A spring strut helps a robot's shoulder lift its arm. This is the strut's outer body, with a head on one end and a screwed gland on the other. Distances run from the upper pivot pin.

- The head seats at 75, with a spigot of 91.7. The gland seats at 575, with a spigot of 91.7, 20 long.
- Four M8 screws enter the gland radially at 565.
- Inside slide a plastic guide rim of 91.2 and a coil spring of 86.
- The arm's flank runs 57 from the strut's axis, and nothing may touch it.
- At the forward stop the strut is pulled with 25 kN, all of it through the gland's screws.
- The head is joined permanently.
- 200 a year, indoors.

The pull of 25 kN at the stop matters far more than the spring. It enters the wall through four M8 screws, so I check the holes first. With a wall of 4, bearing pressure is 25,000 / (4 x 8 x 4) = 195 MPa. Tearing out towards the end, with 5.8 of metal left beyond each hole, is 135 MPa in shear. S355 stands both, and it welds to the head.

The bore of 92 takes the spigots closely and leaves the guide rim 0.8 of play. With an outside of 100 the tube passes the arm's flank with 7 to spare.

It is sawn to 500 from stock tube and drilled in a jig. The four 8.4 holes stand at 45° to the arm's flank, so the screw heads stay within the tube's own width.

The part in build123d (millimetres):

```python
"""Balancer tube."""

from build123d import *

BALANCER_D = 100
BALANCER_BORE = 92
BALANCER_TOP = 75
BALANCER_END = 575
GLAND_SPIGOT = 20
HANG = (Align.CENTER, Align.CENTER, Align.MAX)
CUT = Mode.SUBTRACT


def face_of(point, out, x_dir):
    """A place on a face: Z points out of it."""
    return Location(Plane(point, x_dir, out))


def chamfered(profile):
    """The corners (diameter, z) of a turned profile; a third number is a chamfer at that corner."""
    corners = []
    for k, (d, z, *size) in enumerate(profile):
        here = Vector(d / 2, z)
        for other in (profile[k - 1], profile[(k + 1) % len(profile)]) if size else ():
            point = here + (Vector(other[0] / 2, other[1]) - here).normalized() * size[0]
            corners.append((2 * point.X, point.Y))
        corners += [] if size else [(d, z)]
    return corners


def turned(profile, place=Location(), mode=Mode.ADD):
    section = Face(Wire.make_polygon([(d / 2, 0, z) for d, z in chamfered(profile)]))
    return add(place * revolve(section, Axis.Z, mode=Mode.PRIVATE), mode=mode)


def holes(places, diameter, depth):
    with Locations(*places):
        Cylinder(diameter / 2, depth, align=HANG, mode=CUT)


def tube(inside, outside, low, high):
    return [(inside, low), (outside, low), (outside, high), (inside, high)]


GLAND_SCREWS = [Rot(0, 0, a) * face_of((BALANCER_D / 2, 0, BALANCER_END - GLAND_SPIGOT / 2), (1, 0, 0), (0, 1, 0)) for a in (45, 135, 225, 315)]

with BuildPart() as pipe:
    turned(tube(BALANCER_BORE, BALANCER_D, BALANCER_TOP, BALANCER_END))
    holes(GLAND_SCREWS, 8.4, 6)

result = pipe.part
```
